- Job: a removable lid over the encoder batteries in a robot's shoulder. It also holds the cells down through a soft foam strip, 15 × 64 mm, stuck under it at (−33, 1).
- Datum: a point on the flat, milled roof, x toward the front, y to the left. The roof slopes 18° down to the rear.
- Opening to cover: x from −52 to 57, y from −37 to 37.
- M3 threads in the roof: (−59.5, ±18) and (−9.5, ±29). The second pair is in lugs that stand into the opening.
- Two buffers, 16 mm square, stand on the roof at (−61.5, ±35) and must stay clear.
- Side walls rise at y = ±44. The arm passes above the roof, and is lowest at x = 66: about 7 mm, when it is swung fully back.
- Dry room, IP40, opened every few years; 500 a year.

The lid carries only the push of a foam strip, so a flat ABS plate will do. It is 3 mm thick, which stays well under the passing arm and needs no ribs. I mould it, as the outline has notches and a moulding needs no paint. The edges taper by 2° so that it leaves the mould.

At 132 × 85 mm it laps the opening by 5.5 mm at the sides and about 9 mm or more at the ends, and leaves 1.5 mm to each side wall. The roof is milled flat, so the plate lies directly on it.

The two rear corners are cut out round the buffers with 3 mm to spare. The buffers can then stand on metal and take their blows without loading the lid. The price is a slit, 1.5 mm wide, where each cut-out runs over the opening's rear edge. Left open, it would miss IP40, which keeps out a wire of 1 mm. So the lid has a lip, 1 mm thick and flush with its underside, that runs 2 mm to the rear along the front edge of each cut-out. It covers the slit, laps the roof behind it by 0.5 mm and stays 1 mm clear of the buffer's foot. Four plain 3.4 mm holes take the screws.

CAD program (CadQuery, mm):

```python
"""Battery hatch."""

import math
import cadquery as cq

CLEARANCE = {3: 3.4, 4: 4.5, 5: 5.5, 10: 11}


def both_sides(*places):
    """The places with their mirror images."""
    return [(u, side * v) for u, v in places for side in (1, -1)]


HATCH_THICK = 3
HATCH_AT, HATCH_SIZE, HATCH_SCREWS = (54.5, 0), (132, 85, 5), both_sides((-5, 18), (45, 29))  # places here and in HEEL_PADS are along the roof, from a point 54.5 mm behind the datum
HEEL_PADS = both_sides((-7, 35))
HEEL_PAD = (16, 16, 13.7)
HATCH_LIP = (3, 19, 1)  # length, width, thickness; 1 mm of its length and of its width lies within the plate

outline = (
    cq.Sketch()
    .rect(*HATCH_SIZE[:2])
    .push([(x - HATCH_AT[0] - 3, y + math.copysign(3, y)) for x, y in HEEL_PADS])
    .rect(HEEL_PAD[0] + 12, HEEL_PAD[1] + 12, mode="s")
    .reset()
    .vertices("not (<X or >X or <Y or >Y)")  # the inner corners of the notches
    .fillet(3)
    .reset()
    .vertices(">X")
    .fillet(HATCH_SIZE[2])
    .reset()
)

# the lips over the slits, 1 mm clear of the buffers
lips = (
    cq.Workplane("XY")
    .pushPoints([(x - HATCH_AT[0] + (HEEL_PAD[0] + HATCH_LIP[0]) / 2 + 1, y - math.copysign(2.5, y)) for x, y in HEEL_PADS])
    .rect(*HATCH_LIP[:2])
    .extrude(HATCH_LIP[2], taper=2)
)

hatch = (
    cq.Workplane("XY")
    .placeSketch(outline)
    .extrude(HATCH_THICK, taper=2)
    .union(lips)
    .pushPoints([(x - HATCH_AT[0], y) for x, y in HATCH_SCREWS])
    .circle(CLEARANCE[3] / 2)
    .cutThruAll()
)

result = hatch
```
